The sitter sets the angle of a garden chair's back by lifting this armrest and dropping it again. Its rear end turns on a 14 mm pin against the side of the back, 42 mm inboard of the leg's middle; 269 mm in front of that pivot and 2.6 mm above it, a 10 mm pin crosses the 46 mm wide leg head, ends 33 mm inboard and 34 mm outboard of the leg's middle and is fitted from inboard, and the arm must lock on it in at least four places as the back draws it 104 mm rearward. When the chair folds, the arm rides lifted with the cross pin 45 mm along, must hold the back there, and must clear a track on the inside of the leg. It sees 590 N of pull and 560 N down at mid-length, outdoors, and two welded strips, 134 × 11.5 × 3.5 mm, will close its underside below the cross pin to stop the lift; 100,000 right-hand pieces are needed a year.

Locking on a pin that sticks out on both sides of the leg suggests a shell that straddles the leg head, with a toothed rib inside each skirt. Each rib is 3.3 mm thick. The inner one lies nearer the pivot and may take the whole 590 N, or 18 MPa on the pin. Five notches lie at 0, 22.5, 45, 76 and 104 mm. Their front flanks are undercut by 5° so that pull holds them engaged, and a ramp behind leads the pin in.

With the pin in the last notch the span is 373 mm, and 560 N at its middle gives 52 N·m. Skirts and ribs at least 30 mm deep there keep that to an estimated 17 MPa in PP, still to be tested.

The inner skirt and its rib run on round the pivot as the eye, so the pull goes straight into both. A hole in the inner skirt lets the cross pin in.

The piece is injection moulded top up, with skirts and racks along the pull and a slide on the inboard side for the eye and the hole. The flanks' undercut is only 0.2 mm deep and springs off the steel. Rebates locate the two strips.

The two upright corners at the front end are rounded to a radius of 20 mm outside and 16.5 mm inside, as square ones can hurt a hand or a thigh that knocks against them.

The model, in FreeCAD:

```python
"""Right armrest."""

import math

import FreeCAD as App
import Part
from FreeCAD import Vector

WALL, RIB = 3.5, 2.2
DRAFT, RIB_DRAFT = 1, 0.6
FAR = 800  # reaches past any piece
PIN_D, PIN_PLAY = 14, 0.3
RACK_PIN_D = 10
RACK_PIN_ENDS = (-33, 34)
BARB = 1.4
BORE = PIN_D + PIN_PLAY
APEX = 577
SPLAY = 25.5
PARTING = 24
FINGER_Z = 42
HINGE_Y, HINGE_Z = -180, 424
LEAN = 17
ARM_PIVOT = (-33, 208)
ARM_TILT, ARM_X, ARM_Y, ARM_TOP = 2, (-38, 40), (-15.5, 455), 14.5
ARM_SKIRT, ARM_REAR_SKIRT, ARM_OUTER_WALL = -22, -3, 4.4
SKIRT_LINE = [(-5, ARM_REAR_SKIRT), (0, -13.5), (55, -16), (130, -16), (210, ARM_SKIRT)]  # inner skirt and webs run in under the eye, and just clear the track of the folded chair
SKIRT_BLEND, OUTER_WEB_Y = 150, 15  # the outer web ends in a cross rib, short of the pivot pin's way in
ARM_NOSE, ARM_CORNER_R, ARM_EDGE_R, EYE_R, EYE_X = (75, 18), (12, 20), 8, 11.5, (-41, -35)  # the front corners are rounder, for hands and thighs
EYE_RIM, BARB_WAY = 14, (10, 4.3)  # skirt and web run round the eye; diameter and y of the way for the barb, on the side that carries least
RACK_X, RACK_T, RACK_L, ARM_RIBS, ARM_RIB_H = 24.2, 3.3, 134, (OUTER_WEB_Y, 70, 130, 400), 16  # a rack inside each skirt, and cross ribs
NOTCHES, OVERRUN = (0, 22.5, 45, 76, 104), (8.6, 1.3)  # the back reclines 35 degrees; the ends of the rack beyond its notches
LIP, LONG_TOOTH = 2.5, 8  # depth of the teeth under the pin's centre; the long tooth holds the folded back
HOOK, RAMP = -5, 120  # where the hook in front of it and the ramp behind it touch the pin, in degrees
LEDGE_W, LEDGE_T, REBATE = 11.5, 3.5, 1  # a strip welded under each rack covers it, and stops the lifted arm
FOLD_SLIDE, RACK_TRAVEL = NOTCHES[2], NOTCHES[-1]
X_AXIS, Z_AXIS = Vector(1, 0, 0), Vector(0, 0, 1)
REAR = App.Placement(Vector(0, 0, APEX), App.Rotation(X_AXIS, -SPLAY)) * App.Placement(Vector(), App.Rotation(Z_AXIS, 180))
BACK = App.Placement(Vector(0, HINGE_Y, HINGE_Z), App.Rotation(X_AXIS, LEAN))
AT_FINGER = REAR.multVec(Vector(0, PARTING, FINGER_Z))
AT_ARM = BACK.multVec(Vector(0, *ARM_PIVOT))
ARM = App.Placement(AT_ARM, App.Rotation(X_AXIS, ARM_TILT))
NOTCH_Y, NOTCH_Z = tuple(ARM.inverse().multVec(AT_FINGER))[1:]
RACK_Y, LEDGE_X = NOTCH_Y + RACK_TRAVEL / 2, (ARM_X[0] + WALL - REBATE + LEDGE_W / 2, ARM_X[1] - ARM_OUTER_WALL + REBATE - LEDGE_W / 2)


def cross_pin(d, y, z, x0=-FAR, x1=FAR):
    """A round bar along x."""
    return Part.makeCylinder(d / 2, x1 - x0, Vector(x0, y, z), X_AXIS)


def cross_prism(points, x0, x1, bend_z, radius):
    """A prism along x, on a polygon of (y, z) points; its corners at the height bend_z are rounded."""
    corners = [Vector(x0, y, z) for y, z in points]
    edges, position = [], corners[0]
    for before, corner, after in zip(corners, corners[1:], corners[2:] + corners[:1]):
        start = stop = corner
        arc = None
        if abs(corner.z - bend_z) < 0.001:
            back, ahead = (before - corner).normalize(), (after - corner).normalize()
            half = back.getAngle(ahead) / 2
            start = corner + back * (radius / math.tan(half))
            stop = corner + ahead * (radius / math.tan(half))
            middle = corner + (back + ahead).normalize() * (radius / math.sin(half) - radius)
            arc = Part.Arc(start, middle, stop).toShape()
        edges.append(Part.makeLine(position, start))
        if arc:
            edges.append(arc)
        position = stop
    edges.append(Part.makeLine(position, corners[0]))
    return Part.Face(Part.Wire(edges)).extrude(Vector(x1 - x0, 0, 0))


def drafted_bar(width, length, height, centre, draft):
    """An upright bar on a rectangle round the centre, narrowing towards its other end."""
    wires = []
    for rise in (0, height):
        inset = abs(rise) * math.tan(math.radians(draft))
        x, y = width / 2 - inset, length / 2 - inset
        corners = [(-x, -y), (x, -y), (x, y), (-x, y), (-x, -y)]
        wires.append(Part.makePolygon([centre + Vector(a, b, rise) for a, b in corners]))
    return Part.makeLoft(wires, True, True)


def arm_plan(inset, z, shrink):
    """The outline of the armrest at that height, drawn in by its draft."""
    x0, x1 = ARM_X[0] + inset, ARM_X[1] - inset * ARM_OUTER_WALL / WALL
    y0, y1 = ARM_Y[0] + inset, ARM_Y[1] - inset
    rear, front = (radius - inset for radius in ARM_CORNER_R)
    arcs = [
        Part.makeCircle(radius - shrink, Vector(x, y, z), Z_AXIS, start, start + 90)
        for x, y, radius, start in (
            (x0 + rear, y0 + rear, rear, 180),
            (x1 - rear, y0 + rear, rear, 270),
            (x1 - front, y1 - front, front, 0),
            (x0 + front, y1 - front, front, 90),
        )
    ]
    edges = []
    for arc, following in zip(arcs, arcs[1:] + arcs[:1]):
        edges += [arc, Part.makeLine(arc.valueAt(arc.LastParameter), following.valueAt(following.FirstParameter))]
    return Part.Wire(edges)


def arm_body(inset):
    """The shell of the right armrest; with an inset, the room inside."""
    top, end = ARM_TOP - inset, ARM_Y[1] + 5
    bottom = ARM_SKIRT - inset
    plans = [arm_plan(inset, bottom + rise, rise * math.tan(math.radians(DRAFT))) for rise in (0, 50)]

    crest, nose = (end - ARM_NOSE[0], top), (end, top - ARM_NOSE[1])
    half = math.atan2(ARM_NOSE[1], ARM_NOSE[0])
    radius = ARM_NOSE[0] / math.sin(2 * half)
    middle = Vector(-FAR, crest[0] + radius * math.sin(half), top - radius * (1 - math.cos(half)))
    points = [Vector(-FAR, y, z) for y, z in (nose, (end, -50), (-50, -50), (-50, top), crest)]
    arc = Part.Arc(points[-1], middle, points[0]).toShape()
    profile = Part.Face(Part.Wire([*Part.makePolygon(points).Edges, arc])).extrude(Vector(2 * FAR, 0, 0))

    body = Part.makeLoft(plans, True, True).common(profile)
    # the rim of the top, without the line where the nose begins
    rim = [e for e in body.Edges if e.BoundBox.ZMin > ARM_SKIRT / 2 and abs(e.CenterOfMass.y - crest[0]) > 1]
    return body.makeFillet(ARM_EDGE_R - inset, rim)


def under_arm():
    """All that lies under the lower edge of the skirts: the rear one is shallow, and the inner one and the webs deepen from there."""
    points = [(-FAR, ARM_REAR_SKIRT), (-FAR, ARM_SKIRT), *SKIRT_LINE[::-1]]
    x = ARM_X[1] - ARM_CORNER_R[0]
    skirts = cross_prism(points, x, x - FAR, SKIRT_LINE[2][1], SKIRT_BLEND)
    return (
        Part.makeBox(2 * FAR, 2 * FAR, 50, Vector(-FAR, -FAR, ARM_SKIRT - 50))
        .fuse(skirts)
        .cut(cross_pin(2 * EYE_RIM, 0, 0, -FAR, -RACK_X))
    )


def flank(along, angle, depth):
    """The point, so deep under the pin's centre, of the flank that touches the pin of a notch at that angle."""
    angle = math.radians(angle)
    return NOTCH_Y + along + (RACK_PIN_D / 2 + depth * math.sin(angle)) / math.cos(angle), NOTCH_Z - depth


def rack_passage():
    """The way of the rack pin through a rack, with a round seat between each hook and the ramp behind it."""
    reach = RACK_PIN_D / 2 / math.cos(math.radians(RAMP - HOOK) / 2)
    middle = math.radians(RAMP + HOOK) / 2
    top = NOTCH_Z + reach * math.sin(middle)
    points = [(NOTCH_Y - OVERRUN[0], ARM_SKIRT), flank(0, RAMP, -2.8)]
    for along, following in zip(NOTCHES, (*NOTCHES[1:], None)):
        depth = {FOLD_SLIDE: LONG_TOOTH, RACK_TRAVEL: NOTCH_Z - ARM_SKIRT}.get(along, LIP)
        y, z = flank(along, HOOK, LIP)
        points += [(NOTCH_Y + along + reach * math.cos(middle), top), (y, z)]
        if depth > LIP:
            points.append((y + math.tan(math.radians(RIB_DRAFT)) * (depth - LIP), z - (depth - LIP)))
        if following:
            points.append(flank(following, RAMP, depth))
    return cross_prism(points, 0, FAR, top, RACK_PIN_D / 2)


def make_ledges():
    return [drafted_bar(LEDGE_W, RACK_L, LEDGE_T, Vector(x, RACK_Y, ARM_SKIRT), DRAFT) for x in LEDGE_X]


def make_right_arm():
    """A skirted shell that straddles the head of the leg; the rack pin runs between racks and ledges inside both skirts."""
    # a toothed rib, tied to the skirt at both ends
    rack_h = ARM_TOP - ARM_SKIRT - LEDGE_T
    tie = (RACK_L - 1 - RACK_T) / 2
    web_x = RACK_X + RACK_T / 2
    ties = [drafted_bar(30, RACK_T, -rack_h, Vector(RACK_X + 15, y, ARM_TOP), 0.5) for y in (RACK_Y - tie, RACK_Y + tie)]
    rack = (
        drafted_bar(RACK_T, RACK_L - 1, -rack_h, Vector(web_x, RACK_Y, ARM_TOP), 0.5)
        .multiFuse(ties)
        .removeSplitter()
        .cut(rack_passage())
    )

    # both racks run on to the rear, the inner one into the eye
    end = RACK_Y - RACK_L / 2 + RACK_T
    webs = [
        drafted_bar(RACK_T, end - start, -45, Vector(x, (end + start) / 2, ARM_TOP), 0.5)
        for x, start in ((-web_x, -FAR), (web_x, OUTER_WEB_Y))
    ]

    ribs = [drafted_bar(100, RIB, ARM_RIB_H, Vector(0, y, ARM_TOP - ARM_RIB_H), -RIB_DRAFT) for y in ARM_RIBS]
    room = arm_body(WALL).cut(webs).cut(rack).cut(rack.mirror(Vector(), X_AXIS)).cut(ribs)

    arm = arm_body(0).cut(room).cut(under_arm()).fuse(cross_pin(2 * EYE_R, 0, 0, *EYE_X))
    # the eye, and the hole in the inner skirt through which the rack pin goes in
    for d, y in ((BORE, 0), BARB_WAY):
        arm = arm.cut(cross_pin(d, y, 0, -FAR, 1 - RACK_X))
    arm = arm.cut(cross_pin(RACK_PIN_D + PIN_PLAY + BARB, NOTCH_Y, NOTCH_Z - BARB / 2, -FAR, RACK_PIN_ENDS[0]))
    return arm.cut(make_ledges()).removeSplitter()


result = make_right_arm()
Part.show(result)
```
